- Sets the axial place, and so the preload, of a ball bearing's outer ring in a reducer housing. It also stops sixty loose pins from leaving their grooves endwise.
- All sizes are about the bearing's axis. The seat is 108 mm in bore, with a 0.5 mm corner radius at its shoulder.
- The shoulder starts at 99.7 mm and is broken by the grooves; about 830 mm² of it is left to bear on.
- The bearing ring's back face reaches from 98 to 108 mm.
- Pins: 3 mm, on a 100 mm circle, ending just short of the shoulder.
- A ball cage turns inside, up to 95 mm across.
- Distance from shoulder to ring: 1 mm nominal, to be set between 0.95 and 1.05 mm in steps of 0.005 mm.
- Axial load up to 13 kN, steady, in grease.
- 6,000 a year, two to a reducer: one behind the outer ring of each of its two main bearings. Only the upper one is picked by thickness; the lower one is 1 mm.

This is a flat ring whose thickness does the work. C45 is blanked in a compound die, hardened so that it keeps its thickness, and ground on both faces to its grade. The middle grade is 1 mm.

The bore is 98 mm, level with the bearing ring's own shoulder. The pins reach from 97 to 103 mm across, so the spacer covers most of each pin's end and still clears the cage by 1.5 mm all round.

The outside is 106.5 mm. The seat's corner radius begins at 107 mm, so the spacer lies flat on the shoulder while it is within 0.25 mm of centre. An outside of 106.9 mm would allow only 0.05 mm, and at 0.15 mm off centre its edge would ride 0.01 mm up the corner, which is two grades.

The seat leaves the spacer 0.75 mm of room to each side, so the tool that presses the bearing ring in also centres the spacer. The tool's pilot, 97.9 mm across, goes through the bearing ring and reaches 0.8 mm past its back face, which is short of the pins. The spacer sits on the pilot's end, held to the back face by grease, and goes in with the bearing ring. With 0.05 mm of play in each bore it is at most 0.1 mm off centre, and the other 0.15 mm is left for errors of blanking and hardening. The tool is hollow, to pass over the reducer's shaft and carrier pins.

Stress is low: 13 kN on the 760 mm² of shoulder that the spacer covers is 17 MPa. Flatness and thickness matter here, not strength, so the shape has no other features.

CAD program (CadQuery, mm):

```python
"""Preload spacer. Lies between an outer ring and its shoulder, and keeps the ring pins in their grooves."""

import cadquery as cq

ROOT = 0.5                  # radius in a turned corner
RING_D = 108
PRELOAD_T = 1               # a spacer behind each ring; the upper one is picked from 0.95 to 1.05 in steps of 0.005 to set the preload
PRELOAD_D = RING_D - 2 * ROOT - 0.5     # clears the corner of the seat within 0.25 of centre; the press tool's pilot centres it
RING_SHOULDER_D = 98

spacer = (
    cq.Workplane("XY")
    .circle(PRELOAD_D / 2)
    .circle(RING_SHOULDER_D / 2)
    .extrude(PRELOAD_T)
)

result = spacer
```
